Below the doors of a switchgear cabinet a strip of frame stays visible. Design the sill that covers it and carries the doors' front plane down to the plinth.

Heights are from the floor, depths from the doors' front face. The plinth ends at 130 mm. The lowest doors begin at 172.5 mm, and the gap under them should be 5 mm, like the gaps between doors. Behind the sill is the frame's lower front rail, 530 mm wide, whose upright face lies 25 mm deep and reaches from 130 to 170 mm. The sill is fixed to this rail for good, before the frame is painted.

Cabinets stand in a row at a pitch of 600 mm, and the sills should read as one line. It carries no load but gets knocked by shoes. Indoor use, 400 a year.

This is a cover that has to stand 25 mm proud of the frame without a bracket. A shallow pan does it: a front face with a 25 mm flange on all four sides, whose depth fills the space back to the rail. The flanges also stiffen the face against knocks and leave no raw edge in front.

The face is 37.5 mm high, from the plinth at 130 mm to 167.5 mm, which leaves the 5 mm gap under the doors. It is 598 mm wide, which leaves a joint of 2 mm between sills at the row's pitch. A sill of the full 600 mm would leave nothing for tolerance, and lining up the cabinets with care wouldn't help: the folds can add 0.5 mm to the width and the powder on both ends nearly 0.2 mm, so neighbouring sills would meet before the cabinets stand at their pitch. Of the 2 mm, these leave at least 1.3 mm open.

It is laser cut from 2 mm DC01, which folds cleanly, and bent on the brake; 400 a year would not repay a press tool. At the corners the flanges stop just short of each other, so that they fold without touching. The sill is welded to the rail and powder coated with the frame.

CAD program (build123d, mm):

```python
"""Sill, about the middle of its front face, which lies 148.75 above the floor: x along the row, y up, z forward from the doors' front face."""

from build123d import *

WIDTH = 600  # pitch of the cabinets in a row
JOINT = 2  # between neighbouring sills, for the tolerance of the folds and the powder
PLINTH_H = 130
PLATE_T = 2  # thickness of the sheet
FRAME_FRONT = 25
GAP = 5
SILL_TOP = PLINTH_H + 40


def oblong(w, h, r=0, at=((0, 0),)):
    with BuildSketch() as outline:
        with Locations(*at):
            RectangleRounded(w, h, r) if r else Rectangle(w, h)
    return outline.sketch


def folded(line, t, r=None):
    """The section of a strip t thick, folded along its middle line with inside radius r (one thickness if left out)."""
    r, points = r or t, [Vector(*p) for p in line]
    ways = [(b - a).normalized() for a, b in zip(points, points[1:])]
    normals = [Vector(-w.Y, w.X) for w in ways]
    mitres = [normals[0], *((a + b) / (1 + a.dot(b)) for a, b in zip(normals, normals[1:])), normals[-1]]
    left, right = ([p + m * side * t / 2 for p, m in zip(points, mitres)] for side in (1, -1))
    with BuildSketch() as section:
        Polygon(*right, *left[::-1], align=None)
        for k in range(1, len(points) - 1):
            inner, outer = (left, right) if ways[k - 1].cross(ways[k]).Z > 0 else (right, left)
            fillet(section.vertices().sort_by_distance(inner[k])[0], r)
            fillet(section.vertices().sort_by_distance(outer[k])[0], r + t)
    return section.sketch


def pan(w, h, t, flanges, plane=Plane.XY, radii=None):
    """A sheet w x h over its folds, its face on the plane and its metal behind it.
    flanges: outside heights at +x, +y, -x and -y, folded back (negative: forward). radii: inside each fold (t if left out)."""
    sides, radii = [(w / 2, h / 2), (h / 2, w / 2)] * 2, radii or [t] * 4
    flat = [half - (r + t) * bool(f) for (half, _), f, r in zip(sides, flanges, radii)]
    extrude(plane * oblong(flat[0] + flat[2], flat[1] + flat[3], at=[((flat[0] - flat[2]) / 2, (flat[1] - flat[3]) / 2)]), amount=-t)
    for k, ((half, across), height, r) in enumerate(zip(sides, flanges, radii)):
        if not height:
            continue
        turned = plane.location * Rot(0, 0, 90 * k)
        tip = -height if height > 0 else -height - t
        section = folded([(half - r - 2 * t, -t / 2), (half - t / 2, -t / 2), (half - t / 2, tip)], t, r)
        extrude(turned * (Plane.XZ.offset(-flat[(k + 1) % 4]) * section), amount=flat[(k + 1) % 4] + flat[k - 1])
        if height > 0:  # the leg runs on past the corner relief, to 0.3 from its neighbour
            ends = [across - t - 0.3 if flanges[j] > 0 else flat[j] for j in ((k + 1) % 4, k - 1)]
            leg, relief = oblong(t, sum(ends), at=[(half - t / 2, (ends[0] - ends[1]) / 2)]), max(radii) + t
            extrude(turned * Pos(0, 0, -relief) * leg, amount=relief - height)


with BuildPart() as sill:
    pan(WIDTH - JOINT, SILL_TOP - GAP / 2 - PLINTH_H, PLATE_T, [FRAME_FRONT] * 4)

result = sill.part
```
